The motor in our drone's tail needs cooling air in flight. On the left flank there is a round 12 mm hole in the skin, and your part must catch the passing air and turn it in. Aircraft per year: 300, with one left-hand part on each.

Use the hole's centre as datum. Air arrives from the front at about 21 m/s. The skin there is a formed plastic shell, nearly upright and lightly curved, and your part is carried on its outside only. A bonded seam between two shells runs fore and aft 12 mm above the datum and must stay uncovered.

Keep it low, since it costs drag, and leave nothing that catches when the tail is slid into a case. Handling knocks are the only real load. It sees sun, dust and damp grass.

The hole's area of 113 mm² sets the size of the mouth. Mine is about 18.5 mm high inside and 6.4 mm deep at its middle, or about 120 mm² along the curved skin, so neither the mouth nor the hole throttles the other.

The mouth opens 11 mm ahead of the hole's centre. From there the scoop tapers over 36 mm, from about 8 mm proud of the skin to about 2 mm, and its height falls from 21 to 17 mm. The duct closes behind the hole, which turns the air inward. The back is low, but a square end would leave a step, 2 mm high at its middle and over 3 mm near its lower corner, which can catch on a case. So a solid ramp 8 mm long stands behind it and runs down to an edge of about 0.5 mm at the skin. The ramp follows the skin's curve, as a flat one would still stand proud at its corners. At 21 mm the top edge stays 1.5 mm below the seam.

Walls are 1.3 to 1.4 mm above and below the duct, 1.4 to 1.8 mm on its outer side and 3.6 mm at its back, where the ramp begins, and their edges are cut to the fuselage's curve with a 0.1 mm glue line.

A thin, hollow, tapered shape with a curved foot suits sintered PA12, which also survives knocks. It is painted against the sun.

CAD program (build123d, mm):

```python
"""Left scoop. Leads air to the pusher's motor.

Drawn in place on the fuselage: x to the left from its middle, y aft from its nose, z up from the seam. The hole's centre is at x 34, y 1069, z -12.
"""

import math
from bisect import bisect
from functools import cache
from itertools import accumulate
from build123d import *

BOND = 0.1  # glue line
PRINT_WALL = 1.2  # brackets and small fairings are sintered nylon
HULL_LENGTH = 1166
HULL_ROWS = (  # y, half width, top, bottom, fullness above, fullness below
    (0, 4, 3, 4, 2, 2),
    (1, 11, 8, 11, 2, 2),
    (4, 21, 15, 21, 2, 2.1),
    (13, 37, 25, 36, 2, 2.2),
    (30, 55, 38, 49, 2, 2.4),
    (60, 72, 50, 58, 2.1, 2.8),
    (115, 85, 62, 66, 2.1, 3.3),
    (200, 93, 75, 76, 2.1, 3.8),
    (300, 97, 86, 82, 2.1, 4),
    (380, 100, 99, 86, 2.1, 4),
    (450, 102, 113, 89, 2.1, 4),
    (520, 104, 114, 92, 2.1, 4),
    (640, 99, 99, 95, 2.1, 4),
    (730, 83, 82, 88, 2.1, 3.8),
    (820, 61, 66, 72, 2.1, 3.4),
    (920, 42, 54, 53, 2.1, 3),
    (1020, 36, 45, 43, 2.1, 2.5),
    (1100, 35, 39, 37, 2, 2.2),
    (HULL_LENGTH + 10, 34, 33, 33, 2, 2),
)
LEAN = 2  # draft of the shells at their parting
SCOOP_Y = 1058
SCOOP_Z = -12
RAMP = 8  # length of the solid ramp behind the scoop's back
RAMP_ROWS = (  # as HULL_ROWS: from clear over the back down to an edge of 0.5 at the skin
    (SCOOP_Y + 36, 39, 43.4, 41.4, 2, 2.2),
    (SCOOP_Y + 36 + RAMP, 35.6, 39.4, 37.4, 2, 2.2),
)


@cache
def faired(rows, parts):
    """Rows on curves that pass through the given ones without overshoot; each step is cut into parts."""
    steps = [math.hypot(b[0] - a[0], max(abs(v - u) for u, v in zip(a[1:4], b[1:4]))) for a, b in zip(rows, rows[1:])]
    rates = [[(v - u) / h for u, v in zip(a, b)] for a, b, h in zip(rows, rows[1:], steps)]
    slopes = [rates[0], *([2 * p * q / (p + q) if p * q > 0 else 0 for p, q in zip(a, b)] for a, b in zip(rates, rates[1:])), rates[-1]]
    out = []
    for k, h in enumerate(steps):
        for t in (i / parts for i in range(parts)):
            ends = zip(rows[k], rows[k + 1], slopes[k], slopes[k + 1])
            out.append(tuple((1 + 2 * t) * (1 - t) ** 2 * a + t * (1 - t) ** 2 * h * p + t * t * (3 - 2 * t) * b + t * t * (t - 1) * h * q for a, b, p, q in ends))
    return (*out, rows[-1])


@cache
def sunk(rows, depth, parts=24):
    """The faired rows of the surface that lies depth under the outer one."""
    fine, out = faired(rows, 24), []
    for k in range(0, len(fine), 24 // parts):
        row, a, b = fine[k], fine[max(k - 1, 0)], fine[min(k + 1, len(fine) - 1)]
        slopes = [(b[i] - a[i]) / (b[0] - a[0]) for i in (1, 2, 3)]
        shift = depth * math.sin(math.atan(sum(slopes) / 3)) if k < len(fine) - 1 else -depth
        out.append((row[0] + shift, *(size + s * shift - depth * math.hypot(1, s) for size, s in zip(row[1:4], slopes)), *row[4:]))
    return tuple(out)


def arch_point(row, side, turn):
    """x and z on the upper (side 1) or lower (-1) half of a section, at a turn from 0 to pi."""
    half, high, power = row[1], row[2 if side > 0 else 3], row[4 if side > 0 else 5]
    rise = abs(math.sin(turn)) ** (2 / power) if 1e-9 < turn < math.pi - 1e-9 else 0
    across = math.copysign(abs(math.cos(turn)) ** (2 / power), math.cos(turn))
    return (half - math.tan(math.radians(LEAN)) * high * rise) * across, side * high * rise


def arch(row, side, spans=16):
    """That half of a section as one curve, from +x to -x."""
    fine = [Vector(x, row[0], z) for x, z in (arch_point(row, side, math.pi * (1 - math.cos(k * math.pi / 400)) / 2) for k in range(401))]
    run = [0, *accumulate((b - a).length for a, b in zip(fine, fine[1:]))]
    spots = [(bisect(run, s := run[-1] * k / spans) - 1, s) for k in range(1, spans)]
    points = [fine[0], *(fine[i] + (fine[i + 1] - fine[i]) * ((s - run[i]) / (run[i + 1] - run[i])) for i, s in spots), fine[-1]]
    ways = [Vector(-math.tan(math.radians(LEAN)), 0, way * side).normalized() * (run[-1] / spans) for way in (1, -1)]
    return Edge.make_spline(points, ways, parameters=list(range(spans + 1)), scale=False)


@cache
def half_body(rows, side, depth=0, skirt=0):
    """The upper or lower half of a fuselage or boom, depth under its outer surface, with a skirt past the parting."""
    wires = []
    for row in sunk(rows, depth, 4):
        curve = arch(row, side)
        feet = [Vector(way * (row[1] + skirt * math.tan(math.radians(LEAN))), row[0], -side * skirt) for way in (-1, 1)]
        corners = [curve @ 1, *feet, curve @ 0] if skirt else feet
        wires.append(Wire([curve, *(Edge.make_line(a, b) for a, b in zip(corners, corners[1:]))]))
    return Solid.make_loft(wires)


with BuildPart() as ramp:  # the outline of the scoop's back, run on aft under a surface that falls to the skin
    with BuildSketch(Plane.XZ.offset(-SCOOP_Y - 36)):
        with Locations((35.5 - 10, SCOOP_Z)):
            RectangleRounded(20, 17, 4)
    extrude(amount=2 * RAMP, both=True)
    add(half_body(RAMP_ROWS, -1), mode=Mode.INTERSECT)

with BuildPart() as scoop:
    for wall, mode in ((0, Mode.ADD), (PRINT_WALL, Mode.SUBTRACT)):
        for y, out, high in ((SCOOP_Y - wall, 42, 21), (SCOOP_Y + 36 - 3 * wall, 35.5, 17)):
            with BuildSketch(Plane.XZ.offset(-y)):
                with Locations((out - 10, SCOOP_Z)):
                    RectangleRounded(20 - 2 * wall, high - 2 * wall, 4 - wall)
        loft(mode=mode)
    add(ramp.part)
    add(half_body(HULL_ROWS, -1, -BOND), mode=Mode.SUBTRACT)

result = scoop.part
```
